- The panel behind the charging window in a robot's rear cover. It carries the main switch and two contact strips, which take 7 A at 25 V while the robot charges.
- Datum: the window's middle, on the front face of the steel bracket behind. Heights are up from there, depths outward.
- Bracket: M4 threads at x ±62, height 0, to hold the panel, and at x ±62, heights ±38, for the rear cover's screws, which pass through the panel.
- Rear cover: window 108 x 90 mm, corners R10. Its curved inside lies 7 to 12.5 mm out round the window. Four M4 screws at x ±62, heights ±38, pull it inward; there its inside is 6.2 mm out at the upper pair and 8.7 at the lower.
- Strips: 100 x 10 x 2 mm, at heights 0 and 35, with M3 studs at x ±35.
- Switch: 23 mm hole at height -28. Its snaps grip 2.5 mm.
- Indoors. 3,000 a year.

Strips that carry 7 A call for an insulating panel that does not feed a fire, so it is moulded in flame-retardant ABS. The back is a plate of 140 x 100 mm, 2.5 mm thick because the switch's snaps need that.

A rim about 2 mm thick surrounds the window and follows the cover's curved inside with a 0.5 mm gap. From outside one sees a closed recess and no wiring. It is 108 mm wide inside, which leaves 4 mm at each end of the strips.

Without support the cover's four screws would bend it inward. Four bosses of 8.5 mm reach to within 0.05 mm of its inside and take the pull. The upper pair is shorter because the cover leans.

Rim and bosses have draft in one direction, so the tool needs no slide. A 1 mm radius runs round the rim's foot.

The part in CadQuery (millimetres):

```python
"""Dock panel, lying on its back: heights run along y, depths along z."""

import math
import cadquery as cq

BODY_PLAN = (245, 265, 160, 560, 900)
WALL = 3
SEAM = 0.5
THIN_COVE = 1
BASE_SKIN = [(0, 88), (5, 241)]
CLEAR = {2: 2.4, 3: 3.4, 4: 4.5, 6: 6.6, 10: 10.5}  # clearance holes, ISO 273
DRAFT = 1


def two(x, y):
    return [(-x, y), (x, y)]


def four(x, y):
    return two(x, -y) + two(x, y)


def slope(degrees):
    return math.tan(math.radians(degrees))


DOCK_WINDOW, DOCK_Z = (108, 90), 150
REAR_SCREWS = four(62, 38)


def rounded(width, height, radius):
    return cq.Sketch().rect(width, height).vertices().fillet(radius)


def peg(d, h, draft=DRAFT):
    """A drafted boss or cored hole, d across at its root."""
    return cq.Solid.makeCone(d / 2, d / 2 - h * slope(draft), h)


def holes(d, places, depth=40):
    return cq.Workplane("XY").pushPoints(places).circle(d / 2).extrude(depth / 2, both=True)


PANEL_W = 140
PANEL_HOLES = REAR_SCREWS
REAR_PANEL_Y = 249
DOCK_T = 2.5
DOCK_SCREWS, DOCK_BOSS_D = two(PANEL_HOLES[1][0], 0), 8.5
STRIP_HEIGHTS = (0, 35)
STUD_X = 35
ROCKER_HOLE = 23
ROCKER_Z = -28


def base_room(gap=0):
    """The room behind the panel: a cone a wall inside the body's long rear arc."""
    _, half_l, _, front_r, _ = BODY_PLAN
    (a, za), (b, zb) = BASE_SKIN
    k = (b - a) / (zb - za)
    reach = 60

    def radius(y):
        return front_r - a - k * (DOCK_Z + y - za) - (WALL + gap) * math.hypot(1, k)

    return (
        cq.Workplane("XY", origin=(0, 0, half_l - front_r - REAR_PANEL_Y))
        .polyline([(0, -reach), (radius(-reach), -reach), (radius(reach), reach), (0, reach)])
        .close()
        .revolve(360, (0, 0, 0), (0, 1, 0))
    )


w, h = DOCK_WINDOW
rim_top = cq.Plane(origin=(0, 0, DOCK_T + 10), xDir=(1, 0, 0), normal=(0, 0, -1))

panel = cq.Workplane("XY").placeSketch(rounded(PANEL_W, h + 10, 6)).extrude(DOCK_T)

# a rim up to the cover's window
rim = (
    cq.Workplane("XY", origin=(0, 0, DOCK_T))
    .placeSketch(rounded(w + 4.5, h + 4.5, 12))
    .extrude(10, taper=DRAFT)
)
opening = cq.Workplane(rim_top).placeSketch(rounded(w + 0.4, h + 0.4, 10)).extrude(10, taper=DRAFT)
panel = panel.union(rim).cut(opening)

# coves at both feet of the rim
panel = panel.edges(
    cq.selectors.BoxSelector(
        (-w / 2 - 3, -h / 2 - 3, DOCK_T - 0.01), (w / 2 + 3, h / 2 + 3, DOCK_T + 0.01)
    )
).fillet(THIN_COVE)

panel = (
    panel.cut(holes(CLEAR[3], [at for z in STRIP_HEIGHTS for at in two(STUD_X, z)]))
    .cut(holes(ROCKER_HOLE, [(0, ROCKER_Z)]))
    .intersect(base_room(SEAM))
)

# the rear cover's screws draw it onto these bosses
bosses = (
    cq.Workplane("XY", origin=(0, 0, DOCK_T))
    .pushPoints(REAR_SCREWS)
    .eachpoint(peg(DOCK_BOSS_D, 10), useLocalCoordinates=True)
)
cores = (
    cq.Workplane(rim_top)
    .pushPoints(REAR_SCREWS)
    .eachpoint(peg(CLEAR[4] + 0.3, DOCK_T + 10, draft=0.6), useLocalCoordinates=True)
)
panel = (
    panel.union(bosses)
    .cut(cores)
    .intersect(base_room(0.05))
    .cut(holes(CLEAR[4], DOCK_SCREWS))
)

result = panel
```
